- Middle panel of the rear guard of a stone machining centre, with a view of the tool rack.
- Datum: top of the rear beam, middle of the machine, inner face of the guard.
- Neighbour panels begin 774 mm left and right of the middle and are 1,625 mm high. They join by M6 screws, 30 mm behind the inner face, at heights of 352.5 and 1,252.5 mm.
- The beam has M6 threads 694 mm to each side, 30 mm behind the inner face. It offers 60 mm of depth there.
- A clear view of at least 500 x 550 mm, centred about 1,240 mm up. The pane is clamped from inside on M6 studs and laps the opening by 40 mm.
- Slurry splashes on the inside; people may lean on the outside.
- One per machine, 30 a year.

This is a large, lightly loaded cover, so 2 mm DC01 sheet is enough if its edges are folded. It is cut by laser, folded and powder coated against the splash.

The panel is 1,548 x 1,625 mm. All four edges fold 50 mm outward, within the 60 mm on the beam. The flanges stiffen the sheet and give the screws their faces: two 6.6 mm holes in the foot and two in each side. Folded this way, they leave no ledge for slurry on the inner face. Corners are relieved for folding.

The opening is 600 x 650 mm with 15 mm corner radii, from 915 to 1,565 mm above the beam. That leaves 60 mm to the top edge, enough for the pane's 40 mm lap. Ten 6 mm holes for pressed studs stand 20 mm outside the opening, in the middle of the lap.

The model, in build123d:

```python
"""Rear window panel. Heights run from the floor: the top of the rear beam is at z = 325. x = 0 is the middle of the machine, y = 0 the inner face, and +y points outward."""

import math
from build123d import *

PITCH = {4: 0.7, 5: 0.8, 6: 1, 8: 1.25, 10: 1.5, 12: 1.75, 16: 2, 20: 2.5, 24: 3}
CLEARANCE = {4: 4.5, 5: 5.5, 6: 6.6, 8: 9, 10: 11, 12: 13.5, 16: 17.5}
CLINCH_HOLE = 6.4
WASHER = (6.4, 18, 1.6)  # ISO 7093, under the screws that bear on plastic
BEAM_H = 250
BEAM_Z = 75
BEAM_TOP = BEAM_Z + BEAM_H
FRAME_Y1 = 4500
WALL_X0 = 2320
HALF_WIDTH = 3160
GUARD_TOP = 1980
LEG = 60
SIDE_Y, SIDE_PANEL_W, PANEL_D, PANEL_T, SEAM_ZS = (560, 3800), 810, 50, 2, (677.5, 1577.5)
OVAL = (360, 580)
OVAL_Z = 1400
FRONT_Y = 68
EYE = [(2040, 1775), (2350, 1725), (2540, 1660), (2630, 1540), (2570, 1425), (2320, 1245), (2040, 1110)]  # window of the fixed panels
DOOR_OPEN = (1600, 1180)
DOOR_WINDOWS, WINDOW_TOP, WINDOW_LOW, WINDOW_R = ((130, 790), (920, 1575)), 1820, 798, 5700
PANE_LAP = 40
STUD_D = 6
STUD_PITCH = 300
REAR_Y, REAR_TOP, REAR_PANEL_W, REAR_WINDOW = FRAME_Y1 - 60, 1950, 773, (600, 1240, 1890)
X, Y, Z = Vector(1, 0, 0), Vector(0, 1, 0), Vector(0, 0, 1)
HERE, CUT = Location(), Mode.SUBTRACT
ON_BASE = (Align.CENTER, Align.CENTER, Align.MIN)


def stand(point, up=Z, along=None):
    return Location(Plane(origin=point, x_dir=along, z_dir=up))


def across_y(y):
    """Sketch in (x, z); extrudes toward -y."""
    return Plane.XZ.offset(-y)


def facing(y):
    """Sketch in (-x, z); extrudes toward +y."""
    return Plane((0, y, 0), -X, Y)


def span(middle, size):
    return middle - size / 2, middle + size / 2


def spaced(count, pitch, middle=0):
    return [middle + (k - (count - 1) / 2) * pitch for k in range(count)]


def rods(points, way, d, length, mode=Mode.ADD):
    with Locations(*[stand(p, way) for p in points]):
        Cylinder(d / 2, length, align=ON_BASE, mode=mode)


def patch(u, v, radius=0, mode=Mode.ADD):
    """A rectangle in the open sketch."""
    with Locations((sum(u) / 2, sum(v) / 2)):
        if radius:
            RectangleRounded(abs(u[1] - u[0]), abs(v[1] - v[0]), radius, mode=mode)
        else:
            Rectangle(abs(u[1] - u[0]), abs(v[1] - v[0]), mode=mode)


def outline(plane, points):
    """A closed polygon, drawn either way round; a point's third number rounds that corner."""
    if sum(a[0] * b[1] - a[1] * b[0] for a, b in zip(points, [*points[1:], points[0]])) < 0:
        points = points[::-1]
    with BuildSketch() as shape:
        Polygon(*[p[:2] for p in points], align=None)
        for u, v, radius in [p for p in points if len(p) == 3 and p[2]]:
            fillet(shape.vertices().sort_by_distance((u, v, 0))[0], radius)
    return plane * shape.sketch


def bend_radius(t):
    return t if t < 3 else 1.5 * t


def strip(plane, points, t):
    """The section of a folded sheet: points follow one face to its sharp corners, and the metal lies to their left."""
    ways = [(Vector(b) - Vector(a)).normalized() for a, b in zip(points, points[1:])]
    near, far = [], []
    for k, p in enumerate(points):
        before, after = ways[max(k - 1, 0)], ways[min(k, len(ways) - 1)]
        other, turn = Vector(p) + Z.cross(before + after) * (t / (1 + before.dot(after))), before.cross(after).Z
        radii = (0, 0) if abs(turn) < 1e-6 else (bend_radius(t) + t, bend_radius(t))[::1 if turn > 0 else -1]
        near.append((*p, radii[0]))
        far.append((other.X, other.Y, radii[1]))
    return outline(plane, near + far[::-1])


def tray(plane, u, v, depth, t, open_below=0):
    """A panel on the plane, its four edges folded along the plane's normal, with relieved corners. open_below: no lower flange, and the side flanges start so much higher."""
    relief = bend_radius(t) + t + 0.5
    along_u = Plane(plane.from_local_coords((u[0] + relief, 0, 0)), plane.y_dir, plane.x_dir)
    along_v = Plane(plane.from_local_coords((0, v[1] - relief, 0)), plane.x_dir, -plane.y_dir)
    lower = [(v[0], 0)] if open_below else [(v[0], depth), (v[0], 0)]
    extrude(strip(along_u, [*lower, (v[1], 0), (v[1], depth)], t), u[1] - u[0] - 2 * relief, plane.x_dir)
    extrude(strip(along_v, [(u[0], depth), (u[0], 0), (u[1], 0), (u[1], depth)], t), v[1] - v[0] - relief - (open_below or relief), -plane.y_dir)


def mirrored(v):
    return Vector(-v.X, v.Y, v.Z)


def heading(frame, way):
    return (frame * Pos(way)).position - frame.position


class Screws:
    """Screws of one size. points: where the heads bear; way: out of the work; grip: what they pass before their thread;
    frames: where the pattern stands in the machine; both: it is repeated on the left side; nut: the piece that lies
    behind the grip and a sheet of that thickness. All are class 12.9 or stainless, and set in thread-locker."""

    seats = {}

    def __init__(self, size, points, way, grip, frames=(HERE,), both=False, head="Screw", nut=None, sheet=0, washer=False):
        self.d, self.length = (int(n) for n in size[1:].split("x"))
        self.points, self.way, self.grip, self.sheet, self.copies, self.nuts, self.washers = [Vector(p) for p in points], way, grip, sheet, [], [], []
        places = [((f * Pos(p)).position, heading(f, way)) for f in frames for p in self.points]
        for point, out in places + [(mirrored(p), mirrored(w)) for p, w in places if both]:
            self.copies.append(self.listed(f"{head} {size}", point + out * WASHER[2] * washer, out))
            if washer:
                self.washers.append(self.listed(f"Large washer M{self.d}", point, out))
            if nut:
                self.nuts.append(self.listed(f"{nut} M{self.d}", point - out * (grip + sheet), -out))

    def listed(self, piece, point, out):
        self.seats.setdefault(piece, []).append(stand(point, out))
        return f"{piece}-{len(self.seats[piece])}", out

    def seen(self, frame, depth):
        """The pattern in another piece's coordinates, so deep under the heads, and the way in."""
        return [(frame * Pos(p - self.way * depth)).position for p in self.points], heading(frame, -self.way)

    def threads(self, depth=None, frame=HERE):
        points, way = self.seen(frame, self.grip)
        return [thread(self.d, p, p + way * (depth or self.length - self.grip + 3)) for p in points]


def thread(d, start, end, male=False, pitch=None):
    return {"male": male, "d": d, "pitch": pitch or PITCH[d], "from": list(start), "to": list(end)}


def clear(*sets, frame=HERE):
    for s in sets:
        rods(*s.seen(frame, 0), CLEARANCE[s.d], s.grip, CUT)
        if s.sheet:
            rods(*s.seen(frame, s.grip), CLINCH_HOLE, s.sheet, CUT)


def along_y(values):
    return [Pos(0, y, 0) for y in values]


SIDES = (1, -1)
DOORS = [Pos(s * opened, 0, 0) for s, opened in zip(SIDES, DOOR_OPEN)]
SIDE_PANELS = [stand((s * HALF_WIDTH, y, 0), Z, Y * s) for s in SIDES for y in spaced(4, SIDE_PANEL_W, sum(SIDE_Y) / 2)]
GLAZED = (0, 3, 4, 7)
SEAM_Y = LEG / 2
REAR_MIDDLE_W = 2 * WALL_X0 - 4 * REAR_PANEL_W


def panel_screws(points, way, grip, frames=(HERE,), size="M6x12", **more):
    return Screws(size, points, way, grip, frames, head="Button screw", **more)


def panel_feet(width, z, frames):
    return panel_screws([(x, SEAM_Y, z + PANEL_T) for x in span(0, width - 160)], Z, PANEL_T, frames)


REAR_MIDDLE_FEET = panel_feet(REAR_MIDDLE_W, BEAM_TOP, [Pos(0, REAR_Y, 0)])


def door_window(u):
    """Square above; the lower edge follows one arc across the door."""
    low = lambda x: (x, WINDOW_LOW + WINDOW_R - math.sqrt(WINDOW_R ** 2 - x ** 2))
    with BuildSketch() as opening:
        with BuildLine():
            ThreePointArc(low(u[0]), low(sum(u) / 2), low(u[1]))
            Polyline(low(u[1]), (u[1], WINDOW_TOP), (u[0], WINDOW_TOP), low(u[0]))
        make_face()
        fillet(opening.vertices(), 8)
    return opening.sketch


def eye_window():
    with BuildSketch() as opening:
        with BuildLine():
            for k in (6, 4, 2):
                ThreePointArc(*EYE[k - 2:k + 1][::-1])
            Line(EYE[0], EYE[-1])
        make_face()
        fillet(opening.vertices(), 30)
    return opening.sketch


def plain_window(width, z, radius):
    with BuildSketch() as opening:
        patch(span(0, width), z, radius)
    return opening.sketch


INNER_WINDOW, OUTER_WINDOW, EYE_WINDOW = door_window(DOOR_WINDOWS[0]), door_window(DOOR_WINDOWS[1]), eye_window()
OVAL_WINDOW, BACK_WINDOW = plain_window(OVAL[0], span(OVAL_Z, OVAL[1]), OVAL[0] / 2 - 10), plain_window(REAR_WINDOW[0], REAR_WINDOW[1:], 15)


def stud_points(opening):
    """Evenly spaced round an opening, from the middle of its top."""
    rim = Wire(offset(opening, PANE_LAP / 2).edges())
    start, count = rim.param_at_point(rim.closest_points(Vertex(rim.bounding_box().center().X, 2 * GUARD_TOP, 0))[0]), 2 * math.ceil(rim.length / STUD_PITCH / 2)
    return [(round(p.X), round(p.Y), 0) for p in (rim @ ((start + k / count) % 1) for k in range(count))]


REAR_GLASS = Pos(0, REAR_Y + PANEL_T, 0) * Rot(0, 0, 180)
WINDOWS = {  # each opening, and the outer faces of the sheets that have it; all but the first of each are mirror images
    "Inner": (INNER_WINDOW, DOORS), "Outer": (OUTER_WINDOW, DOORS), "Eye": (EYE_WINDOW, along_y([FRONT_Y] * 2)),
    "Oval": (OVAL_WINDOW, [SIDE_PANELS[k] for k in GLAZED]), "Rear": (BACK_WINDOW, [REAR_GLASS])}
STUD_POINTS = {shape: stud_points(opening) for shape, (opening, _) in WINDOWS.items()}


def cut_window(shape, y=0):
    extrude(across_y(y) * WINDOWS[shape][0], PANEL_T, Y, mode=CUT)
    rods([(x, y, z) for x, z, _ in STUD_POINTS[shape]], Y, STUD_D, PANEL_T, CUT)


width = REAR_MIDDLE_W
z = (BEAM_TOP, REAR_TOP)
feet = REAR_MIDDLE_FEET
opening = "Rear"
more = None

with BuildPart() as sheet:
    tray(facing(0), span(0, width), z, PANEL_D, PANEL_T)
    rods([(-width / 2, SEAM_Y, seam) for seam in SEAM_ZS], X, CLEARANCE[6], width, CUT)
    clear(feet)
    if opening:
        cut_window(opening)
    if more:
        clear(more[0], frame=more[1])

result = sheet.part
```
